- Electronics floor of a robot, which also holds the foot of its skirt.
- Datum: robot's centre (x left, y rear), heights from the floor. Underside at 206.
- Clamped by M8 bolts at (±90, ±90) between 20 mm spacers and a frame foot with a 110 x 150 opening.
- Skirt pads meet it at y = ±225, with M4 screws at x = ±52: front 222 high, driven from inside; rear 237 high, driven from outside.
- Boards 190 x 90 at (0, 160) and 110 x 70 at (172, -70), M3 holes 4.5 from their edges, the long one with a middle pair.
- Power units, M4: (-185, -33), (-185, 53), (-230, 105), (-160, 105).
- Cable sleeves, 24.7: (±120, 130), (38, -138). Grommet, 20: (0, -130).
- A key must reach screws below at (±160, ±165).
- Skirt's inside: oval, half axes 289 and 269.
- 100 N on either pad. 100 a year.

The skirt needs upright faces and the electronics a flat floor, so one laser-cut sheet of 3 mm 5052 does both, with a flange bent up at front and rear. This alloy takes the 3 mm inside radius.

Each flange is 130 wide and ends at height 246. The rear screws pull highest, 31 above the underside: 100 x 31 = 3,100 N mm on a root of 195 mm3, or 16 MPa.

The front flange has plain 4.5 holes, because its screws come from inside. The rear one has 5.4 holes for clinch nuts, because nobody can hold a nut there. Boards and power units also stand on clinched parts, so nothing needs a spanner from below.

Curved sides reach x = ±282 and stay inside the skirt. The middle opening matches the frame foot's. Holes of 25 take the cable sleeves, and 14 mm holes pass a key to the screws underneath.

The model, in FreeCAD:

```python
"""Hem deck, drawn with its underside on z = 0, which is 206 above the floor."""

import FreeCAD as App
import Part
from FreeCAD import Vector
import math

Y = Vector(0, 1, 0)
Z = Vector(0, 0, 1)
SIDES = (1, -1)
CLEAR = {3: 3.4, 4: 4.5, 5: 5.5, 6: 6.6, 8: 9}  # ISO 273 clearance holes
CLINCH_HOLE = {3: 4.2, 4: 5.4}
HEM_RIB = (214, 246, 85, 225, (52, 222), (52, 237))
DIMPLE_AT = (160, 165)
FRAME_BOLTS = 90
POWER_RISER, DOCK_RISER, SIGNAL_RISER, LIDAR_RISER, RISER_HOLE = (-120, 130), (120, 130), (38, -138), (0, -130), 25
RISERS = (POWER_RISER, DOCK_RISER, SIGNAL_RISER)
BOARD_INSET = 4.5
BOARD_SPAN = 120
POWER_BOARD_SIZE = (190, 90)
CONTROL_BOARD_SIZE = (110, 70)
POWER_BOARD_Y = 160
HEM_DECK_Z, HEM_DECK_T, HEM_DECK_R, HEM_DECK_CORNER, KEY_HOLE = 206, 3, 282, 164, 14
GROMMET = (20, 15)
FOOT_WINDOW = (110, 150)
SHELF_W = 130
CONTROL_BOARD_AT = (172, -70)
CONVERTER_HOLES = 86
CONVERTER_AT = (-185, 10)
REGULATOR_HOLES = 70
REGULATOR_AT = (-195, 105)


def bores(d, starts, way, depth):
    return [Part.makeCylinder(d / 2, depth, Vector(*p), way) for p in starts]


def fold(start, side, width, t, r, length):
    """A flange of a sheet that lies on z = 0. It starts at y = side * start, heads out and turns straight up for length."""
    def point(out, z):
        return Vector(-width / 2, side * (start + out), z)

    def bend(radius):
        k = radius * math.sqrt(0.5)
        return Part.Arc(point(0, r + t - radius), point(k, r + t - k), point(radius, r + t)).toShape()

    def line(a, b):
        return Part.LineSegment(a, b).toShape()

    top = r + t + length
    wire = Part.Wire([
        bend(r + t),
        line(point(r + t, r + t), point(r + t, top)),
        line(point(r + t, top), point(r, top)),
        line(point(r, top), point(r, r + t)),
        bend(r),
        line(point(0, t), point(0, 0)),
    ])
    return Part.Face(wire).extrude(Vector(width, 0, 0))


def grid(x, y, z=0, about=(0, 0)):
    """The four corners of a rectangle."""
    return [Vector(about[0] + a * x, about[1] + b * y, z) for a in SIDES for b in SIDES]


CONVERTER_SCREWS = [Vector(CONVERTER_AT[0], CONVERTER_AT[1] + side * CONVERTER_HOLES / 2, 0) for side in SIDES]
CONVERTER_SCREWS += [Vector(REGULATOR_AT[0] + side * REGULATOR_HOLES / 2, REGULATOR_AT[1], 0) for side in SIDES]


def board_holes(size, at):
    x, y = size[0] / 2 - BOARD_INSET, size[1] / 2 - BOARD_INSET
    return grid(x, y, about=at) + [Vector(at[0], at[1] + side * y, 0) for side in SIDES if size[0] > BOARD_SPAN]


def rib_screws(rib, back, y=0):
    x, z = rib[5 if back else 4]
    return [Vector(side * x, y, z) for side in SIDES]


t, face = HEM_DECK_T, HEM_RIB[3]
edge = face - 2 * t - 4

corners = [
    Vector(HEM_DECK_CORNER, -edge, 0),
    Vector(HEM_DECK_CORNER, edge, 0),
    Vector(-HEM_DECK_CORNER, edge, 0),
    Vector(-HEM_DECK_CORNER, -edge, 0),
]
outline = Part.Wire([
    Part.Arc(corners[0], Vector(HEM_DECK_R, 0, 0), corners[1]).toShape(),
    Part.LineSegment(corners[1], corners[2]).toShape(),
    Part.Arc(corners[2], Vector(-HEM_DECK_R, 0, 0), corners[3]).toShape(),
    Part.LineSegment(corners[3], corners[0]).toShape(),
])
deck = Part.Face(outline).extrude(Z * t)
shelf = Part.makeBox(SHELF_W, 2 * (face - 2 * t), t, Vector(-SHELF_W / 2, -(face - 2 * t), 0))
flanges = [fold(face - 2 * t, side, SHELF_W, t, t, HEM_RIB[1] - HEM_DECK_Z - 2 * t) for side in SIDES]
deck = deck.multiFuse([shelf] + flanges).removeSplitter()

window = Part.makeBox(FOOT_WINDOW[0], FOOT_WINDOW[1], t, Vector(-FOOT_WINDOW[0] / 2, -FOOT_WINDOW[1] / 2, 0))
window = window.makeFillet(15, [e for e in window.Edges if abs(e.Length - t) < 1e-6])

cuts = [window]
cuts += bores(CLEAR[4], [p - Z * HEM_DECK_Z for p in rib_screws(HEM_RIB, False, -face)], Y, t)
cuts += bores(CLINCH_HOLE[4], [p - Z * HEM_DECK_Z for p in rib_screws(HEM_RIB, True, face)], Y * -1, t)
cuts += bores(CLEAR[8], grid(FRAME_BOLTS, FRAME_BOLTS), Z, t)
cuts += bores(RISER_HOLE, [(x, y, 0) for x, y in RISERS], Z, t)
cuts += bores(GROMMET[0], [(*LIDAR_RISER, 0)], Z, t)
cuts += bores(CLINCH_HOLE[3], board_holes(CONTROL_BOARD_SIZE, CONTROL_BOARD_AT) + board_holes(POWER_BOARD_SIZE, (0, POWER_BOARD_Y)), Z, t)
cuts += bores(KEY_HOLE, grid(*DIMPLE_AT), Z, t)  # over the screws below; in service a bent key reaches them through the gap under this deck
cuts += bores(CLINCH_HOLE[4], CONVERTER_SCREWS, Z, t)

result = deck.cut(cuts).removeSplitter()
Part.show(result)
```
